A machine stands on two square steel columns under a horizontal steel head plate. This part stiffens the corner between a column's face and the plate's underside, at the middle of each of the four faces.

What it has to suit:
- column face and plate underside are flat and at 90°, and a fillet weld runs round the column where they meet;
- from the column's face, the nearest edge of the plate is 61 mm away, and the joint must stay inside it;
- one column passes up to 17 kN into the plate, upward or downward, and the four parts round it should be able to carry that alone;
- the machine starts and stops all day, indoors;
- eight per machine, 2,400 a year.

Four parts share 17 kN, so each takes 4.25 kN in shear along the column. A flat triangle does this with the least work. It is laser-cut from 9.53 mm S235 plate, which welds to the steel on both sides and needs no bending or machining.

Both legs reach 55 mm from the corner. On the tightest side that leaves 6 mm of head plate beyond the tip for the weld to end on. Equal legs also mean that the part cannot be fitted the wrong way round.

The inner corner is cut off by 10 mm along each leg. Left square, it would strike the weld between column and plate, and the part would not seat; the cut clears a fillet with 5 mm legs by 3.5 mm. The two tips are cut off to 8 mm lands, because a sharp point would melt away under the weld.

The inner cut leaves 45 mm on each leg to carry the load. Along the column the section is 45 x 9.53 = 429 mm², which gives a shear stress of 10 MPa. The plate's load acts at about the middle of those 45 mm, 32.5 mm out from the column, and so bends this section too: 4,250 x 32.5 / (9.53 x 45² / 6) = 43 MPa. Both are far below the 235 MPa at which S235 yields.

The model, in build123d:

```python
"""Head gusset, drawn upside down: the column's face is at x = 0, and the head plate's underside at z = 0 with the part above it."""

from build123d import *

T10 = 9.53
HEAD_GUSSET = 55
CORNER_CUT = 10  # clears the weld between column and plate


def front(y):
    """Sketches in x and z, and extrudes toward the viewer."""
    return Plane.XZ.offset(-y)


def outline(points):
    """A sketch through corners (u, v) or (u, v, radius)."""
    with BuildSketch(mode=Mode.PRIVATE) as sketch:
        with BuildLine():
            Polyline(*[p[:2] for p in points], close=True)
        make_face()
        for u, v, radius in [p for p in points if len(p) == 3 and p[2]]:
            fillet(sketch.vertices().sort_by_distance((u, v, 0))[0], radius)
    return sketch.sketch


def slab(plane, points, thickness, mode=Mode.ADD):
    extrude(plane * outline(points), amount=thickness, dir=plane.z_dir, mode=mode)


leg = HEAD_GUSSET

with BuildPart() as gusset:
    slab(front(T10 / 2), [(CORNER_CUT, 0), (leg, 0), (leg, 8), (8, leg), (0, leg), (0, CORNER_CUT)], T10)

result = gusset.part
```
